Between the rocker and the drive screw of each breaker pole we need an end piece that also lets the fitter set the contact's wipe. Three per breaker, so 1500 a year.

Heights are from the axis of the rocker's pin:

- Pin: 15.95 mm, horizontal. It can be drawn for setting.
- Rocker plates: 31 mm apart, rising up to 20 mm above the pin's axis beside the part.
- Drive screw: M16 x 1.5, coming from above on the vertical centre line. Its tip stands at 13 mm and may have to go up to 3 mm lower. A thin nut, 8 mm high, locks it.
- The spring housing above comes down to 51.5 mm.

Setting must be possible in steps of 0.75 mm, with the drive screw staying where it is. The part has to be held with a spanner, from the side, while the nut is tightened.

In closing, the pin pushes up with 5.4 kN from the drive less 0.8 kN for the opening spring: 4.6 kN.

With the pin drawn, the end piece can be turned on the drive screw. Its cross hole goes right through, so the pin fits again after every half turn, and half of a 1.5 mm pitch is the 0.75 mm step asked for.

The part is turned from 42CrMo4, 30 mm in diameter, which leaves 0.5 mm to each rocker plate. It reaches from 15 mm below the pin's axis to 30 mm above. With the lock nut that makes 38 mm, well under the 51.5 mm available.

The thread runs from 10 to 30 mm. The screw fills 17 mm of it and has 3 mm left to go lower, still 2 mm clear of the pin.

The core hole opens into the upper side of the pin's bore, where the thrust acts. About 290 mm² still bears there: 4600 / 290 = 16 MPa. The lower side stays solid for the pull in opening.

Two flats, 27 mm apart, start 20 mm up, level with the top of the rocker plates, where a spanner can reach them.

The model, in CadQuery:

```python
"""Rod end. z = 0 on its pin. To set the wipe: pin out, half a turn for each 0.75, pin in, lock nut tight."""

import cadquery as cq

SIDES = (-1, 1)
FINE_PITCH = 1.5
ROD_END_FOOT = 15
ROD_END_TOP = 30
ROD_END_THREAD_L = 20
ROD_END_FLATS = 27
ROD_END_FLATS_L = 10
FORK_W = 30
PIN_D = 16

end = (
    cq.Workplane("XY", origin=(0, 0, -ROD_END_FOOT))
    .circle(FORK_W / 2)
    .extrude(ROD_END_FOOT + ROD_END_TOP)
    .edges("%CIRCLE")
    .chamfer(1)
)
end = (
    end.faces(">Z")
    .workplane(origin=(0, 0, ROD_END_TOP))
    .cboreHole(16 - FINE_PITCH, 16, ROD_END_THREAD_L, depth=ROD_END_TOP)
)
end = end.cut(cq.Workplane("YZ").circle(PIN_D / 2).extrude(FORK_W, both=True))

flats = (
    cq.Workplane("XY", origin=(0, 0, ROD_END_TOP - ROD_END_FLATS_L))
    .pushPoints([(s * (ROD_END_FLATS + FORK_W) / 2, 0) for s in SIDES])
    .rect(FORK_W, 2 * FORK_W)
    .extrude(ROD_END_FLATS_L)
)

result = end.cut(flats)
```
